This back half of a home robot's camera ball carries the front half and tilts from level to 45° up, against a weight moment of 0.01 N m. From the tilt axis and the ball's middle, fixed cheeks 2.6 mm thick, centred 25.8 mm left and 23.4 mm right, have 9.24 mm bearings, the left one open at the top so that the ball can be laid in; the motor's 5 mm shaft enters from the left to 20 mm, its last 6 mm with flats 3 mm apart. The front half, 37 mm wide at the joint and 50 mm in spherical radius, joins 30 mm ahead, with boards backed at 31.8 mm and screw holes 10.5 mm out at axis height and 6.5 mm out 25.3 mm up; two shutters, each with a 1.2 mm arm and 10.24 mm eye per side, turn on the axis and are lifted, partway through the tilt, by a point of the ball that at level lies 12 mm ahead and 11.5 mm below it. Camera, lamp, microphone and card leads leave rearward. The card board's tail, 16.4 mm wide and 1.2 mm thick, also passes the joint, its underside 13.65 mm below the axis, and ends 19.5 mm ahead of the axis. A fixed tray lies 16.5 mm below the axis; on it, 8.2 mm ahead of the axis, stands a screen with the robot's neck harness behind it. The ball shows up to 69° above level; 40,000 a year.

The piece is bearing, motor coupling and visible skin at once, so I mould it in gloss black ABS with 1.8 mm walls. The joint with the front half lies 53° above level, where it shows, so the outside continues the 50 mm sphere.

Trunnions of 9 mm turn in the cheeks. The left one has a flatted bore, 0.1 mm larger than the shaft, so the motor slides in after the ball is in place and drives it without a screw. Beside each wall the trunnion steps up to 10 mm, out to 22 mm, as a seat for both shutters' eyes. A lug on each side reaches to the lifting point and picks up the arms.

A bulkhead at the joint has raised pads that clamp the boards against the front half with four screws. Short ribs locate that half. Windows in the bulkhead pass the flat cable, the plugs and the card board's tail. The open back lets the leads bend as the ball tilts.

The model, in CadQuery:

```python
"""Cradle."""

import math
import cadquery as cq

WALL, DRAFT = 1.8, 0.6
SIDES = (-1, 1)
BALL_R = 50
FACE_X = -30
BALL_HALF = 18.8
CHIN = 16
CHIN_END = -9
TRUNNION_D = 9
CAMERA_X = -31.8
LAMP_SCREWS = [(side * 6.5, 25.3) for side in SIDES]  # y and z
CARD_SLOT_Z = -14.5
MIC_AT = (12.7, 7.5)
ARM_T = 1.2
SHUTTER_GAP = 0.3
SEAT_D = 10
SEAT_END, LIFTER_X, LIFTER_Z, LIFTER_T = BALL_HALF + 2 * (SHUTTER_GAP + ARM_T) + 0.2, -12, -11.5, 1.5
RIGHT_CHEEK_Y = 23.4
TILT_MOTOR_Y = -30
CARD_Z = CARD_SLOT_Z + 0.85
CARD_TAIL = 8.2
FRONT_LAMP_PLUG = (0, 24.5, 0)
CLEAR = 2.4
BOSS = 4.4
STEPPER_SHAFT = 5
STEPPER_FLATS = 3
STEPPER_SHAFT_L = 10
STEPPER_FLATS_L = 6
CAMERA_APART = 21
SLIP = 0.1


def lean(height, angle=DRAFT):
    return abs(height) * math.tan(math.radians(angle))


def front(x=0):
    """A workplane at x that faces forward, with z up."""
    return cq.Workplane(cq.Plane((x, 0, 0), (0, -1, 0), (-1, 0, 0)))


TILT_MOTOR = cq.Plane((0, TILT_MOTOR_Y, 0), (1, 0, 0), (0, 1, 0))
CAMERA_HOLES = [(side * CAMERA_APART / 2, 0) for side in SIDES]
BALL_SCREWS = CAMERA_HOLES + LAMP_SCREWS


def rounded(width, height, radius, at=(0, 0)):
    """A rectangle with round corners."""
    return cq.Sketch().push([at]).rect(width, height).reset().vertices().fillet(radius)


def stepper_bore(fit):
    """The seat for the stepper's shaft with its two flats."""
    return cq.Sketch().circle((STEPPER_SHAFT + fit) / 2).rect(2 * STEPPER_SHAFT, STEPPER_FLATS + fit, mode="i")


def ball(depth, inset=0.0):
    """The ball from the tilt axis to a depth ahead of it, between its flat sides and above its chin, drafted toward the lens."""
    profile = rounded(2 * (BALL_HALF - inset), 2 * BALL_R, 2.5 - inset, (0, inset - CHIN + BALL_R))
    globe = cq.Workplane("XZ").sphere(BALL_R - inset)
    return front().placeSketch(profile).extrude(depth, taper=DRAFT).intersect(globe)


TRUNNION_ENDS = (TILT_MOTOR_Y + 1.9, RIGHT_CHEEK_Y + 0.9)


def trunnion_bores():
    """The left trunnion takes the tilt motor's shaft; the right one is cored."""
    flats = STEPPER_SHAFT_L - STEPPER_FLATS_L
    shaft = cq.Workplane(TILT_MOTOR).placeSketch(stepper_bore(SLIP)).extrude(STEPPER_SHAFT_L + 1.5)
    collar = cq.Workplane(TILT_MOTOR).circle(STEPPER_SHAFT / 2 + 0.15).extrude(flats + 0.3)
    core = cq.Workplane("XZ", origin=(0, TRUNNION_ENDS[1] + 1, 0)).circle(TRUNNION_D / 2 - WALL).extrude(7)
    return shaft.union(collar).union(core)


def chin_notch():
    """The chin ends short of the neck harness."""
    return (
        cq.Workplane("XY", origin=(0, 0, WALL + 1 - CHIN))
        .polyline([(CHIN_END, -12), (1, -13), (1, 13), (CHIN_END, 12)])
        .close()
        .extrude(-WALL - 2)
    )


def card_window():
    """The way through the cradle's bulkhead and chin for the card board's tail, its plug and its socket."""
    return front(CAMERA_X).center(0, CARD_Z + 7 - CHIN / 2).rect(2 * CARD_TAIL + 1.2, CHIN).extrude(-5)


wall = BALL_HALF - WALL
room = ball(-FACE_X - WALL, WALL)
cradle = ball(-FACE_X).cut(room).cut(chin_notch())

# ribs that locate the front half, and pads that clamp the boards
cradle = cradle.union(
    front(FACE_X)
    .pushPoints([(side * (wall - 1.05), z) for side in SIDES for z in (-4, 16)])
    .rect(1.2, 9)
    .extrude(FACE_X - CAMERA_X)
)
cradle = cradle.union(front(FACE_X).pushPoints(BALL_SCREWS).circle(BOSS / 2).extrude(FACE_X - CAMERA_X))

# screw holes, and windows for the flat cable and the plugs of the lamps and the microphone
cradle = cradle.cut(front(CAMERA_X).pushPoints(BALL_SCREWS).circle(CLEAR / 2).extrude(-5))
for window in (
    rounded(14.5, 16, 1),
    rounded(7, 6.5, 1, FRONT_LAMP_PLUG[:2]),
    rounded(4.8, 6, 0.5, (wall - 3.2, MIC_AT[1] - 1.5)),
):
    cradle = cradle.cut(front(CAMERA_X).placeSketch(window).extrude(-5))
cradle = cradle.cut(card_window())

# a lug on each side lifts the shutters' arms
cradle = cradle.union(
    front()
    .pushPoints([(side * (SEAT_END + wall + 0.2) / 2, LIFTER_Z + lean(LIFTER_X) - LIFTER_T / 2) for side in SIDES])
    .rect(SEAT_END - wall - 0.6, LIFTER_T)
    .extrude(-LIFTER_X, taper=DRAFT)
)

# trunnions, with a seat for the shutters' eyes
for side, end in zip(SIDES, TRUNNION_ENDS):
    root = cq.Workplane("XZ", origin=(0, side * (wall + 0.05), 0))
    seat = root.circle(SEAT_D / 2).extrude(-side * (SEAT_END - wall - 0.05))
    trunnion = (
        cq.Workplane("XZ", origin=(0, side * (wall + 0.05), 0))
        .circle(TRUNNION_D / 2)
        .extrude(-side * (abs(end) - wall - 0.05))
        .faces("<Y" if side < 0 else ">Y")
        .edges()
        .chamfer(0.4)
    )
    cradle = cradle.union(seat).union(trunnion)
cradle = cradle.cut(trunnion_bores())

result = cradle
```
